- Lower shell of a drone's motor pod. It keeps spray off the speed controller and lets a lamp shine outward.
- Datum: on the arm's axis under the motor, x outboard, z up.
- It meets the motor seat at z = 30, on an outline from x = -66 to 68, 124 mm wide, with corner radii of 34 mm inboard and 50 mm outboard.
- Posts for 2.9 mm tapping screws end at z = 30, at (±16, ±52).
- A 35 mm arm tube comes in from inboard. Two webs of the seat flank it, out to y = ±17.9 at the shell's wall and down to z = 12.
- The controller, 96 x 64 mm, hangs at z = 30. Cables leave the tube on its axis and turn up to it.
- Some pods carry a 14 g antenna on an M8 stud below, at x = 10.
- A clear or red lens, 23 x 42 mm, is glued on from outside and closes the lamp's window.
- The arm rises outboard by 0.6 to 2 degrees. Four of the six pods also lean about the tube, by 2 or 5 degrees, to either side. Hosed daily.
- 60,000 a year: one shell for every pod.

Loads are small, so this is a thin moulded bowl: PA6-GF30, 2 mm thick at the floor and up to 2.8 mm where the walls slant. It matches the seat's outline at z = 30 and narrows to a floor at z = -37, which leaves 17.5 mm below the tube's level for cables.

The tube enters through an open-topped notch of 17.8 mm radius. Its sides lean out 3 degrees, so the cover comes off downward past tube and webs. The screws sit in 7 mm wells with 3 mm of plastic under their heads, so short screws do.

The lamp window, 15 mm wide, lies in the slanting outboard wall. There the mould halves can shut on each other without a slide.

Because the arm rises outboard, water gathers inboard, and a 4 mm drain sits there at x = -44. It lies in the middle, as pods lean to either side; at 5 degrees a puddle about 1.5 mm deep stays along the low side, far below the controller. The 8.2 mm hole at x = 10 takes the antenna, or drains as well.

CAD program (CadQuery, mm):

```python
"""Pod cover."""

import math
import cadquery as cq

TUBE_D = 35
POD_SEAM = 30
BOWL = [(POD_SEAM, -66, 68, 62, 34, 50), (21, -65.5, 64, 59, 32, 46), (12, -65, 59, 41, 14, 22), (-33, -56, 42, 26, 9, 12), (-37, -52, 38, 22, 7, 9)]
BOWL_SCREWS = [(x, y) for x in (-16, 16) for y in (-52, 52)]
AERIAL_X = 10
DRAIN_D, POD_DRAIN_X = 4, -44  # at the low end of a pod's floor
SHUT_OFF = 3  # the lean of an edge where the mould's halves meet
CLEAR = {3: 3.4, 4: 4.5, 5: 5.5, 6: 6.6}


def sin(degrees):
    return math.sin(math.radians(degrees))


def cos(degrees):
    return math.cos(math.radians(degrees))


def tan(degrees):
    return math.tan(math.radians(degrees))


def screw_pegs(z, d, length, draft):
    """Bosses or bores that go down from a level at the screws, d across, and widen by their draft."""
    peg = cq.Solid.makeCone(d / 2, d / 2 + length * tan(draft), length, dir=cq.Vector(0, 0, -1))
    return cq.Workplane(origin=(0, 0, z)).pushPoints(BOWL_SCREWS).eachpoint(peg, useLocalCoordinates=True)


def outline(z, x0, x1, half, r0, r1):
    """A level rectangle, rounded by one radius at each end."""
    return (
        cq.Workplane(origin=(0, 0, z))
        .moveTo(x0, r0 - half)
        .radiusArc((x0 + r0, -half), -r0)
        .lineTo(x1 - r1, -half)
        .radiusArc((x1, r1 - half), -r1)
        .lineTo(x1, half - r1)
        .radiusArc((x1 - r1, half), -r1)
        .lineTo(x0 + r0, half)
        .radiusArc((x0, half - r0), -r0)
        .close()
        .val()
    )


def hull(rows, wall=0, ruled=True):
    """A body through rows of rounded rectangles, from its rim down. With a wall: the room in it, open at the rim."""
    wires = [
        outline(z + wall, x0 + wall, x1 - wall, half - wall, max(r0 - wall, 0.4), max(r1 - wall, 0.4))
        for z, x0, x1, half, r0, r1 in rows
    ]
    return cq.Workplane(obj=cq.Solid.makeLoft(wires, ruled))


def eased_hull(rows, knuckle, wall=0, reach=1.2):
    """A hull whose sides run through one of its rows in a curve, which starts a reach above it and ends as far below."""
    row = rows[knuckle]
    start, end = ([a + (b - a) * reach / abs(other[0] - row[0]) for a, b in zip(row, other)] for other in (rows[knuckle - 1], rows[knuckle + 1]))
    middle = [(a + 2 * b + c) / 4 for a, b, c in zip(start, row, end)]
    return (
        hull([*rows[:knuckle], start], wall)
        .union(hull([start, middle, end], wall, ruled=False))
        .union(hull([end, *rows[knuckle + 1:]], wall))
    )


def saddle(r, high, x, draft=SHUT_OFF):
    """A half-round trough along the arm, with drafted sides."""
    mouth = r / cos(draft) + high * tan(draft)
    return (
        cq.Workplane("YZ", origin=(x, 0, 0))
        .moveTo(-r * cos(draft), -r * sin(draft))
        .threePointArc((0, -r), (r * cos(draft), -r * sin(draft)))
        .lineTo(mouth, high)
        .lineTo(-mouth, high)
        .close()
        .extrude(-200)
    )


BOWL_WALL, WINDOW_W, WINDOW_SILL, WINDOW_HEAD = 2, 15, -28, 4


def lamp_window():
    """Behind the lens. Sill and head are level, so the slanting wall keeps its thickness up to them."""
    return (
        cq.Workplane("YZ")
        .center(0, (WINDOW_SILL + WINDOW_HEAD) / 2)
        .rect(WINDOW_W, WINDOW_HEAD - WINDOW_SILL)
        .extrude(60)
        .edges("|X")
        .fillet(1.2)
    )


def make_pod_cover():
    # the room, with the inside corners around its floor rounded
    room = eased_hull(BOWL, 1, BOWL_WALL)
    floor_top = BOWL[3][0] + BOWL_WALL + 1
    room = room.edges().filter(lambda e: e.BoundingBox().zlen < 0.01 and e.Center().z < floor_top).fillet(3)
    cover = eased_hull(BOWL, 2).cut(room)

    # screw bosses, with rounded roots where they meet the wall
    bosses = hull(BOWL, 1).intersect(screw_pegs(POD_SEAM, 11.5, 20, 1.5))
    cover = cover.union(bosses)
    roots = [
        edge
        for x, y in BOWL_SCREWS
        for edge in cover.edges(
            cq.selectors.BoxSelector((x - 8, y - 8, POD_SEAM - 15), (x + 8, y + 8, POD_SEAM - 3), boundingbox=True)
        ).vals()
    ]
    cover = cover.newObject(roots).fillet(0.6)

    cover = (
        cover.cut(screw_pegs(POD_SEAM - 3, 7, 25, 1.5))
        .cut(lamp_window())
        .cut(saddle(TUBE_D / 2 + 0.3, 40, -50))
    )
    cover = cover.cut(cq.Workplane(origin=(0, 0, POD_SEAM)).pushPoints(BOWL_SCREWS).circle(CLEAR[3] / 2).extrude(-4))
    floor = cq.Workplane(origin=(0, 0, BOWL[-1][0]))
    cover = cover.cut(floor.moveTo(AERIAL_X, 0).circle(8.2 / 2).extrude(3))  # takes the radio antenna, or drains
    return cover.cut(cq.Workplane(origin=(POD_DRAIN_X, 0, BOWL[-1][0])).circle(DRAIN_D / 2).extrude(3))


result = make_pod_cover()
```
